Around the foot of a round indoor robot there is an open band between the floor pan and the body shell. Please design the piece that closes it; two go round one robot, so 1,000 a year.

Heights are from the floor, radii from the robot's axis. The pan ends in a flat lip whose top is at 18 mm, reaching out to radius 245. The body shell's lower edge is at 40 mm, with its inner face at radius 249. The shell is taken off for service while this piece stays on the pan, so they must not touch. Covers at left and right hide any joint there.

Shoes and chair legs will knock it. It has a silver-grey finish. Nothing may hang below the pan's lip.

The band needs a foot to sit on the pan and a wall that disappears behind the shell. I make it as an L-section half ring in ABS, injection-moulded and painted. One mould serves both halves, which meet at left and right with a 0.8 mm gap under the covers.

The foot is 3 mm thick and starts at radius 237, so it overlaps the pan's lip by 8 mm for the adhesive. The wall rises to 44 mm, 4 mm above the shell's edge, so no gap shows. At the top its outside is at radius 247.9, about 1 mm inside the shell.

The widest line is at the top of the foot, where the mould parts. From there the outside leans in by 1.1 degrees and the inside opens by 2, so the wall thins from 3.3 to about 2 mm and draws upward. The thick end is low, where shoes hit.

CAD program (build123d, mm):

```python
"""Rim. Half of the grey rim; the halves meet behind the wheel covers."""

import math
from build123d import *

WALL = 3  # thickness of the foot
RIM_R, RIM_Z, RIM_TOP, RIM_FLANGE = 248, 18.1, 44, 11
SEAM = 0.4


def tan(degrees):
    return math.tan(math.radians(degrees))


def block(x, y, z):
    """A box between three pairs of coordinates."""
    return Solid.make_box(x[1] - x[0], y[1] - y[0], z[1] - z[0], Plane((x[0], y[0], z[0])))


def turned(*profile):
    """The (radius, height) outline turned about z."""
    with BuildSketch(Plane.XZ) as section:
        with BuildLine():
            Polyline(*profile, close=True)
        make_face()
    revolve(section.sketch, Axis.Z)


lean, shelf = (RIM_TOP - RIM_Z) * tan(1), RIM_Z + WALL
with BuildPart() as rim:
    turned((RIM_R - RIM_FLANGE, RIM_Z), (RIM_R - 0.5, RIM_Z), (RIM_R + 0.3, shelf), (RIM_R + 0.3 - lean, RIM_TOP), (RIM_R - 2.2, RIM_TOP), (RIM_R - 3, shelf), (RIM_R - RIM_FLANGE + 0.2, shelf))
    add(block((-300, 300), (-300, -SEAM), (0, 100)), mode=Mode.INTERSECT)

result = rim.part
```
